Under a floor-cleaning robot, a 150 mm wide suction nozzle is open toward the front, and this part closes it so that the air still takes in dust along the width and nuts up to 10 mm in the middle, where two guides deliver litter about 26 mm apart. It goes on the nozzle's plastic front wall, which starts at the robot's underside, 20 mm above the floor, leans back 2 degrees, and reaches 5 mm down, or 10 mm in the last 8 mm at each end. It brushes over wet tile, grit and 10 mm steps. One per robot, 1,000 a year.

Steps and grit will strike anything that hangs this low, so the part has to bend and recover: 1 mm NBR sheet, glued to the front of the nozzle's wall. It is flat, and a steel-rule die cuts the whole outline at once for little tooling.

It is 148.4 mm long, just inside the nozzle's ends. The hem hangs to 1.5 mm above the floor. That slit keeps the air fast enough for dust, but would stop a nut, so a gate 28 mm wide is cut in the middle, a little wider than the gap between the guides. Its top is 13 mm above the floor, which passes a 10 mm nut with 3 mm to spare.

The gate's upper corners have 2 mm radii, so that a tear doesn't start there when the lip is bent back.

The part in CadQuery (millimetres):

```python
"""Front lip. The air enters at 16 m/s: with dust by the slit under it, with crumbs and nuts by the open gate in its middle."""

import cadquery as cq

SKIRT_Z = 20
NOZZLE_W = 150
SLIT = 1.5
GATE_W = 28
GATE_H = 13


def mirrored(half):
    return half + [(-x, y) for x, y in reversed(half)]


def front_lip_outline():
    """y runs down from the robot's underside."""
    half, hem = NOZZLE_W / 2 - 0.8, SKIRT_Z - SLIT
    return mirrored([(half, 0.7), (half, hem), (GATE_W / 2, hem), (GATE_W / 2, SKIRT_Z - GATE_H)])


lip = (
    cq.Workplane("XY")
    .polyline(front_lip_outline())
    .close()
    .extrude(1)
    .edges("|Z exc (<Y or >Y)")
    .fillet(2)
    .edges("|Z and (<Y or >Y)")
    .fillet(1)
)

result = lip
```
